The non-turning ring of the helicopter's lower swashplate must not be dragged round by its bearing. A small hinged arm holds it, and this part is the fixed end of that arm. One per machine, five a year.

Datums: the mast axis and the top of the servo deck. The arm swings on a shoulder screw with an M3 thread 4.5 long. Its axis lies level, 18 mm from the mast and 25 mm above the deck, square to the radius. The arm rubs on a face 3 mm to one side of the radial plane. The deck has two countersunk 3.4 mm holes from below, on the same radius, at 20 and 28.5 mm. It is 4 mm thick, so its M3 x 10 screws reach 6 mm into the post.

Beside them turns the mast: a collar with screws out to 14 mm radius up to 14 mm above the deck, then a bare 20 mm shaft. Allow 10 N sideways from the ring. It comes in at the ring's ball, 36 mm from the mast and up to 69 mm above the deck, and the arm's hinges don't give way sideways, so the post takes the whole lever.

The load is slight: 10 N acts up to 59 mm above the foot's top, where the post's slimmest section, 6.5 x 6 mm, begins. It bends that section with about 15 MPa and twists it with about 3 MPa, which is little for 7075. What matters is clearance to the turning collar, and good threads in a thin piece. So it is 7075, milled as a flat profile.

It is 6 mm thick. That puts the arm's rubbing face at 3 mm, gives the pivot screw its full 4.5 mm of thread, and leaves 1.5 mm beside the M3 threads in the foot.

The foot runs from 16 to 32 mm radius and takes both deck screws, 7 mm deep. At 16 mm it clears the collar's screws by 2 mm. Above the collar the post leans inward to 13.5 mm, which puts 4.5 mm of metal round the pivot's centre and still passes the shaft with 3.5 mm to spare.

CAD program (build123d, mm):

```python
"""Scissor post, drawn lying: x is the distance from the mast's axis, y the height over the deck, z = 0 the radial plane."""

from build123d import *

PITCH = {2.5: 0.45, 3: 0.5, 4: 0.7, 5: 0.8, 6: 1.0, 8: 1.25}
TOWER_TOP = 436
FIXED_DRIVER_Z = 465
OUTER_PIVOT_R = 18
LUG_W = 6
POST_SCREWS_R = (20, 28.5)
DECK_T = 4
DECK_TOP = TOWER_TOP + DECK_T
Y = Vector(0, 1, 0)
Z = Vector(0, 0, 1)
UP = (Align.CENTER, Align.CENTER, Align.MIN)
CUT = Mode.SUBTRACT


def at(point, way=Z, across=None):
    """A place at point, its z along way and its x along across."""
    return Location(Plane(origin=Vector(point), x_dir=across, z_dir=Vector(way)))


def outline(points, plane=Plane.XY, radius=0):
    if sum(a[0] * b[1] - b[0] * a[1] for a, b in zip(points, [*points[1:], points[0]])) < 0:
        points = points[::-1]
    with BuildSketch(plane) as sketch:
        Polygon(*points, align=None)
        if radius:
            fillet(sketch.vertices(), radius)
    return sketch.sketch


def drill(points, way, d, depth):
    with Locations(*[at(p, way) for p in points]):
        Cylinder(d / 2, depth, align=UP, mode=CUT)


def tap(points, way, d, depth):
    """Blind threads; the tap drill runs two pitches further."""
    drill(points, way, d, depth)
    drill(points, way, d - PITCH[d], depth + 2 * PITCH[d])


top = FIXED_DRIVER_Z - DECK_TOP
with BuildPart() as post:
    with BuildSketch() as face:
        add(outline([(16, 0), (32, 0), (32, 10), (22.5, 10), (22.5, top + 4.5), (13.5, top + 4.5), (13.5, top - 4), (16, top - 8)]))
        fillet(face.vertices().filter_by(lambda v: v.Y > 1 and v.X < 30), 3.5)
    extrude(amount=LUG_W / 2, both=True)
    drill([(OUTER_PIVOT_R, top, -LUG_W / 2)], Z, 3, LUG_W)
    tap([(r, 0, 0) for r in POST_SCREWS_R], Y, 3, 7)

result = post.part
```
